When a motor or encoder is changed, the fitter has to set a robot's forearm roll axis back to zero by eye. The turning forearm has a line 1 mm wide engraved forward from its rear edge, on a flat 109 mm from the roll axis. We need its fixed counterpart on the orange ring behind it.

The ring is 204 mm in diameter. Measure from its front edge: the forearm begins 1 mm in front of that edge and must not be touched. Two M3 threads lie 15 mm behind the edge, 12° to either side of the zero position.

The mark must be readable to about 0.2° and must survive welding fume, spatter and wiping for the life of the robot. It carries no load. One per robot, 300 robots a year.

A mark cut straight into the painted ring would fill with paint and be hard to read. I make a separate plate of stainless steel 304, which needs no coating and wipes clean.

The laser engraves the line and cuts the outline and both holes in one clamping. The 1.5 mm blank, 64.2 mm long with its holes 45.3 mm apart, is then rolled to a radius of 107.5 mm so that it lies flat on a packer on the ring.

The line is 0.2 mm wide and 0.3 mm deep. At a radius of 109 mm, 0.2 mm is 0.11°, fine enough for the 0.2° asked. It is 8 mm long and runs toward the forearm, ending 1 mm short of the plate's front edge.

The packer brings the plate's face level with the forearm's line, 109 mm from the axis. Straight on the ring, the face would lie 5.5 mm nearer the axis, and an eye only 4° to one side would misread by 0.38 mm, which is all of the 0.2°. I ask the ring's designer for this packer, of aluminium, 5.5 mm thick and curved to the ring, with the plate's outline and holes. I also ask for M3x12 screws: 7 mm of each lies in plate and packer, and 5 mm holds in the ring.

The plate spans 34°, about 64 mm, which leaves metal outside the screws at ±12°. It is 18 mm wide and sits 2 mm behind the ring's edge, so it clears the forearm by 3 mm.

CAD program (FreeCAD, mm):

```python
"""Zero plate. The forearm's zero mark, rolled to the packer on the orange ring.

The origin is on the roll axis, at the middle of the plate's width; z points to the forearm, the ring's front edge is at z = 11, and the zero position is on -Y.
"""

import FreeCAD as App
import Part
from FreeCAD import Vector

TO_X = App.Rotation(Vector(0, 1, 0), 90)
CLEARANCE = {2: 2.4, 3: 3.4, 4: 4.5, 5: 5.5, 6: 6.6, 8: 9, 10: 11, 12: 13.5, 16: 17.5}


def screw_holes(places, size, grip):
    """Clearance holes under the heads."""
    hole = Part.makeCylinder(CLEARANCE[size] / 2, grip, Vector(0, 0, -grip))
    return [hole.transformed(p.toMatrix()) for p in places]


def block(x, y, z):
    """A box between limits."""
    return Part.makeBox(*(abs(b - a) for a, b in (x, y, z)), Vector(min(x), min(y), min(z)))


ROLL_RING_R = 102
ZERO_PLATE = (34, 18, 1.5)
ZERO_PACKER = 5.5  # under the plate; it brings the plate's face level with the forearm's line, at 109
ZERO_SCREWS = (-12, 12)


def zero_screws(lift, z):
    return [
        App.Placement(Vector(0, 0, 0), App.Rotation(Vector(0, 0, 1), a - 90))
        * App.Placement(Vector(ROLL_RING_R + lift, 0, z), TO_X)
        for a in ZERO_SCREWS
    ]


span, width, t = ZERO_PLATE
r = ROLL_RING_R + ZERO_PACKER
corners = [(r, -width / 2), (r + t, -width / 2), (r + t, width / 2), (r, width / 2), (r, -width / 2)]
profile = Part.Face(Part.makePolygon([Vector(x, 0, z) for x, z in corners]))
profile.rotate(Vector(0, 0, 0), Vector(0, 0, 1), -90 - span / 2)
plate = profile.revolve(Vector(0, 0, 0), Vector(0, 0, 1), span)
for hole in screw_holes(zero_screws(ZERO_PACKER + t + 0.1, -4), 3, t + 1):
    plate = plate.cut(hole)
plate = plate.cut(block((-0.1, 0.1), (-r - t - 1, -r - t + 0.3), (0, width / 2 - 1)))

result = plate
Part.show(result)
```
